- Half of the housing round the melting link of a 60 A, 32 V fuse. One sits on each face of the metal strip; 200,000 a year.
- Job: catch molten zinc (385 °C), keep the strip's two ends in line after it opens, and let the break be seen.
- Datum: centre of the strip's face, x along the strip.
- Strip: 0.6 thick, 11.2 wide, with 1.5 mm holes at (±6, ±3.5). The link at its middle is 0.95 wide, with an open notch 8 long on each side of it.
- Metal seats start at x ±10, screw heads and washers at ±10.5. A cover lies 4.9 above the strip.
- The strip beside the link may run at about 110 °C at full load.
- The halves must close by hand, without glue or loose parts.

Both halves can come from one mould if each carries half of every joint. Two 1.4 mm pins stand on one diagonal and two holes on the other, so a half turned over fits its twin through the strip. On one side a loop reaches through the strip's notch and snaps over a barb on the opposite half.

The loop is 1.1 mm thick and springs from a relief, 3.7 mm free. Passing the 0.3 mm barb strains it by 1.5 × 1.1 × 0.3 / 3.7² = 3.6 %, which polycarbonate takes for a single closing. The grade is clear and flame retardant.

The chamber is 8.8 mm long, longer than the notches, and 2.9 mm high under a 1.2 mm roof. A shallow channel keeps plastic off the warm middle of the strip. At 15.6 mm long the shell stays 2.2 mm from the seats. A long overload can still soften it where it touches the strip.

CAD program (CadQuery, mm):

```python
"""Fuse shell. Two alike close over the strip: the loop of each, at -y, snaps over the barb of the other."""

import cadquery as cq
from math import radians, tan

DRAFT, PLAY = 1, 0.1
ROOT_R = 0.3
FUSE_W = 11.2
STRIP_T = 0.6
LINK_L = 8
BODY_L, STEP_Z, HUMP_FOOT, HUMP_TOP, ROOF_Z, BODY_EDGE = 15.6, 2.3, 9.6, 7.8, 4.1, 0.3
ROOM_L, ROOM_TOP, ROOM_W, ROOM_H = 8.8, 6.6, 6.6, 2.9
CHANNEL_L, CHANNEL_W, CHANNEL_H = 13.6, 3.8, 1.1
PIN_X, PIN_Y, PIN_D, PIN_HOLE, PIN_H = 6, 3.5, 1.4, 1.5, 2.2  # pin length
LATCH_W, LATCH_T, LATCH_L, WINDOW_W, WINDOW_L = 4.6, 1.1, 3.9, 1.7, 2.7
RELIEF, BARB, BARB_L = 1, 0.3, 1.6  # 3.7 of free length: the loop strains 3.6 % at most as it passes the barb
BARB_Z = WINDOW_L - STRIP_T - PLAY
TAPER = tan(radians(DRAFT))


def latch_window():
    """The window of a shell's loop, which runs up the wall as a groove."""
    height = 2 * ROOF_Z
    return (
        cq.Workplane("XY", origin=(0, -FUSE_W / 2, -WINDOW_L))
        .rect(WINDOW_W, 2 * LATCH_T)
        .workplane(offset=height)
        .rect(WINDOW_W + 2 * height * TAPER, 2 * LATCH_T + 2 * height * TAPER)
        .loft(ruled=True)
    )


wall_y = FUSE_W / 2 - LATCH_T - PLAY
outline = cq.Sketch().rect(BODY_L, FUSE_W).vertices().fillet(BODY_EDGE)
shell = cq.Workplane("XY").placeSketch(outline).extrude(ROOF_Z, taper=DRAFT)
step = (
    cq.Workplane("XZ")
    .polyline([(HUMP_FOOT / 2, STEP_Z), (BODY_L, STEP_Z), (BODY_L, ROOF_Z), (HUMP_TOP / 2, ROOF_Z)])
    .close()
    .extrude(FUSE_W, both=True)
)
shell = shell.cut(step).cut(step.mirror("YZ"))
shell = shell.faces(">Z").edges().chamfer(BODY_EDGE)

# The arc chamber is longer than the link, and a channel keeps the plastic off the tabs' warm middle
room = (
    cq.Workplane("XY")
    .rect(ROOM_L, ROOM_W)
    .workplane(offset=ROOM_H)
    .rect(ROOM_TOP, ROOM_W - 2 * ROOM_H * TAPER)
    .loft(ruled=True)
)
channel = cq.Workplane("XY").rect(CHANNEL_L, CHANNEL_W).extrude(CHANNEL_H, taper=DRAFT)
shell = shell.cut(room).cut(channel)

# The loop springs from a relief in the wall, with a rounded root
relief = (
    cq.Workplane("XY", origin=(0, -FUSE_W / 2, 0))
    .rect(LINK_L - 2 * PLAY, FUSE_W - ROOM_W / 2)
    .extrude(RELIEF, taper=DRAFT)
)
loop = (
    cq.Workplane("XY", origin=(0, (LATCH_T - FUSE_W) / 2 + RELIEF * TAPER, RELIEF))
    .rect(LATCH_W, LATCH_T)
    .extrude(-LATCH_L - RELIEF, taper=DRAFT / 2)
)
shell = shell.cut(relief).union(loop)
shell = shell.edges(cq.selectors.NearestToPointSelector((0, -wall_y, RELIEF))).fillet(ROOT_R)
shell = shell.cut(latch_window())

# Recess and barb for the other loop, and a lip that shuts the chamber beside the link
recess = (
    cq.Workplane("XY", origin=(0, wall_y + LATCH_T, 0))
    .rect(LATCH_W + 2 * PLAY, 2 * LATCH_T)
    .workplane(offset=ROOF_Z)
    .rect(LATCH_W + 2 * PLAY + 2 * ROOF_Z * TAPER, 2 * LATCH_T + 2 * ROOF_Z * TAPER)
    .loft(ruled=True)
)
crest = wall_y + PLAY + BARB
barb = (
    cq.Workplane("YZ")
    .polyline([(wall_y - PLAY, BARB_Z - BARB_L), (crest, BARB_Z - BARB), (crest, BARB_Z), (wall_y - PLAY, BARB_Z)])
    .close()
    .extrude(WINDOW_W / 2 - PLAY, both=True)
)
lip = (
    cq.Workplane("XY", origin=(0, (wall_y + ROOM_W / 2) / 2, 0))
    .rect(LINK_L - 4 * PLAY, wall_y - ROOM_W / 2)
    .extrude(2 * PLAY - STRIP_T - RELIEF, taper=DRAFT)
)
shell = shell.cut(recess).union(barb).union(lip)

# Two pins pass through the strip into the other half's holes
pins = (
    cq.Workplane("XY")
    .pushPoints([(PIN_X, PIN_Y), (-PIN_X, -PIN_Y)])
    .circle(PIN_D / 2)
    .extrude(-PIN_H)
)
holes = (
    cq.Workplane("XY")
    .pushPoints([(PIN_X, -PIN_Y), (-PIN_X, PIN_Y)])
    .circle(PIN_HOLE / 2)
    .extrude(ROOF_Z, both=True)
)
result = shell.union(pins).cut(holes)
```
